A dispenser's hot tap must stay shut until a finger lifts this part from below. It turns on a 4 mm pin between lugs 37 mm apart; from the pin's axis at the tap's middle, the lever's two shoulders, 3 mm thick and 36 mm across with a 16 mm paddle between them, stand 27.2 mm forward with their tops level with the axis, and opening moves them 7.8 mm back and 2 mm up, and the tap stays shut for the first 1.3 mm. A 24 x 18 mm finger opening lies 48 mm to the right, seen from the front, and 18 mm forward in a floor 7.5 mm below the axis; an 8 mm spring, 20 mm long when fitted, hangs there from 17.5 mm above and 14 mm forward, a stop ledge is 10 mm above, and walls stand 5 mm behind and 31 mm forward. Forcing the lever puts 75 N on it; the place is wet and warm, and ten are made yearly.

The brief joins a lock at the tap to a finger pad 48 mm aside, a shape that would take several machined pieces. I print it in one from nylon powder, PA12, which stands the damp warmth.

- **Prongs.** Two, each 8 mm wide, end 26.6 mm from the pin and leave 0.6 mm of play. The forced lever presses on 2 x 8 x 3 mm, or 1.6 MPa. The play is for the tips' lower corners, 3.5 mm below the axis, which swing out further than the tips. With 0.3 mm of play they would reach 27.13 mm and pass the shoulders by only 0.07 mm, or 0.27 mm with the pin's slack, while printing can add 0.3 mm: the catch might then hang on the shoulders and leave the tap unlocked. With 0.6 mm the corners reach 26.83 mm and pass by 0.37 mm, and the locked lever moves 0.8 mm with the pin's slack, within its free 1.3 mm.
- **Gap.** They stand 20 mm apart, so the paddle swings between them. A 3 mm bar under the pin joins them.
- **Lead-in.** A slope of 3 x 2 mm under each tip pushes a lever that has not quite returned.
- **Pad.** It is 28 x 22 x 5 mm, covers the opening and rests on the floor. Lifted 25 degrees, its front edge meets the ledge, and the prongs clear the open lever by about 0.9 mm.
- **Arm and peg.** A 9 x 5 mm arm carries the pad; a tapered peg centres the spring.

The part in build123d (millimetres):

```python
"""Lock catch. Its pin lies along x, and its prongs point along z at the hot lever's shoulders. An arm carries the finger's pad to the panel's middle."""

from build123d import *

SHEET = 3  # thickness of the lever's plate
PANEL_Z = 359
PANEL_T = 2.5
PIVOT_D = 4
LEVER_W = 36
LEVER_LINK = 369
PADDLE_S = 25
LEVER_R = 4
LOCK_S = 5
LOCK_EYE = 8
LOCK_PLAY = 0.6  # the tips' lower corners swing clear of the shoulders, and the locked lever stays within its free way
LOCK_PRONG, LOCK_LAND, LOCK_LEAD = 8, (-3.5, 1.5), (3, 2)  # a prong on each side of the paddle; the lead-in under its land pushes the lever home
LOCK_BAR, LOCK_ARM = (18, 3), 9
LOCK_PAD, LOCK_PAD_S, LOCK_PAD_T, LOCK_PAD_R = (28, 22), 23, 5, 2  # the pad lies on the panel's floor, midway between the taps
LOCK_SPRING_S = 19
LOCK_PEG = (6, 5, 2.5)
TAP_X = 48
LOW = (Align.CENTER, Align.CENTER, Align.MIN)
LINK_BACK = PADDLE_S + SHEET + LEVER_R + 0.2  # the lever's shoulders, beside its paddle
LOCK_Z = LEVER_LINK  # the catch's pin lies level with the shoulders' top, so that a push on the lever only draws the catch in
LOCK_SEAT = PANEL_Z + PANEL_T + LOCK_PAD_T

nose, seat, pad = LINK_BACK - LOCK_PLAY - LOCK_S, LOCK_SEAT - LOCK_Z, LOCK_PAD_S - LOCK_S
under, gap = LOCK_LAND[0] - LOCK_LEAD[1], LEVER_W - 2 * LOCK_PRONG
with BuildPart() as catch:
    with BuildSketch(Plane.YZ):
        Polygon((under, 0), (under, nose - LOCK_LEAD[0]), (LOCK_LAND[0], nose), (LOCK_LAND[1], nose), (LOCK_EYE / 2, 0), align=None)
        Circle(LOCK_EYE / 2)
        Circle(PIVOT_D / 2 + 0.2, mode=Mode.SUBTRACT)
    extrude(amount=LEVER_W / 2, both=True)
    with BuildSketch(Plane.YZ):  # a bar under the pin joins the prongs, and the paddle swings between them
        Rectangle(2 * nose, 2 * nose)
        with Locations((under, 0)):
            Rectangle(LOCK_BAR[1], LOCK_BAR[0], align=(Align.MIN, Align.CENTER), mode=Mode.SUBTRACT)
    extrude(amount=gap / 2, both=True, mode=Mode.SUBTRACT)
    with BuildSketch(Plane.XZ.offset(-seat)):
        with Locations((TAP_X, pad)):
            RectangleRounded(*LOCK_PAD, LOCK_PAD_R)
        with Locations((gap / 2, pad - LOCK_PAD[1] / 2)):
            Rectangle(TAP_X - gap / 2, LOCK_ARM, align=(Align.MIN, Align.MIN))
    extrude(amount=LOCK_PAD_T)
    with Locations(Plane((TAP_X, seat, LOCK_SPRING_S - LOCK_S), z_dir=(0, 1, 0))):
        Cone(LOCK_PEG[0] / 2, LOCK_PEG[1] / 2, LOCK_PEG[2], align=LOW)

result = catch.part
```
